One phase of a 600 V, 200 A busway plug-in unit needs a conductor from its busbar contact to the fixed jaw of its switch, in dry air up to 40 °C. Measure from the corner where the switch base's upright seat meets the level of the busbar contact's foot: that contact hangs below, its 6.4 mm hole 173.75 mm out and its 3 mm pegs 8 mm to either side; the jaw has the same hole 33 mm up, on the side away from the base, with pegs 8 mm above and below; an arc chute stands on top, its M6 screw 109 mm out. Cored holes for 4.8 mm screws lie 53 mm up in the base and 194.75 mm out in an insulating post, ribs leave 25.6 mm of width, earthed steel 15.5 mm below needs 12.7 mm of air, and 1,000 are needed a year.

Both contacts lie in one lane and face at right angles, so one bend joins them. The strap is 25 x 6 mm ETP copper bar, cut to length, drilled, tapped, bent at 6 mm inside radius and tinned.

The full bar has 25 x 6 = 150 mm², so 200 A runs at 1.3 A/mm². The tightest section that carries all of it is at the chute's screw: (25 − 6) x 6 = 114 mm², or 1.8 A/mm². The bar fits between the ribs with 0.6 mm to spare.

The three M6 holes are tapped in the bar itself; the jaw's screw has the base close behind it and no room for a nut. Pairs of 3.1 mm holes take the contacts' pegs, so neither contact turns while its screw is tightened. Two 5.5 mm holes, one near each end, pass the screws into base and post. The bar runs on 8 mm past the upper one and 9 mm past the other.

CAD program (CadQuery, mm):

```python
"""Line strap B."""

import cadquery as cq

DOOR_W = 432
SHEET = 1.5
DOOR_GAP = 3.2
X_OUT = DOOR_W / 2 - SHEET - DOOR_GAP
X_IN = X_OUT - SHEET
CLEAR = 5.5
BUS_PITCH = 38.1
STAB_X = [(1.5 - k) * BUS_PITCH for k in range(3)]
BAR_W = 25
BAR_T = 6
STRAP_Z = 17
PEG_HOLE = 3.1
PEGS = (-8, 8)
DECK = 17
AXIS_OUT = 71
AXIS_Z = 116
AXIS_X, DECK_X = X_IN - AXIS_OUT, X_IN - DECK
JAW_DROP = 66
STRAP_FIX = -46
STAB_FIX = -21
CHUTE_FIX = -55

stab_x = STAB_X[1]

stab, axis = stab_x - DECK_X, AXIS_Z - STRAP_Z
end, top = stab + STAB_FIX - 9, axis + STRAP_FIX + 8

# Strip bent at an inside radius of BAR_T
strap = (
    cq.Workplane("XZ")
    .polyline([(end, 0), (0, 0), (0, top), (-BAR_T, top), (-BAR_T, BAR_T), (end, BAR_T)])
    .close()
    .extrude(BAR_W / 2, both=True)
    .edges(cq.selectors.NearestToPointSelector((-BAR_T, 0, BAR_T)))
    .fillet(BAR_T)
    .edges(cq.selectors.NearestToPointSelector((0, 0, 0)))
    .fillet(2 * BAR_T)
)

deck_holes = (
    cq.Workplane("XY")
    .pushPoints([(stab, 0), (AXIS_X + CHUTE_FIX - DECK_X, 0)])
    .circle(6 / 2)  # M6
    .pushPoints([(stab + STAB_FIX, 0)])
    .circle(CLEAR / 2)
    .pushPoints([(stab, y) for y in PEGS])
    .circle(PEG_HOLE / 2)
    .extrude(BAR_T)
)

upright_holes = (
    cq.Workplane("YZ", origin=(-BAR_T, 0, 0))
    .pushPoints([(0, axis - JAW_DROP)])
    .circle(6 / 2)
    .pushPoints([(0, axis + STRAP_FIX)])
    .circle(CLEAR / 2)
    .pushPoints([(0, axis - JAW_DROP + z) for z in PEGS])
    .circle(PEG_HOLE / 2)
    .extrude(BAR_T)
)

result = strap.cut(deck_holes).cut(upright_holes)
```
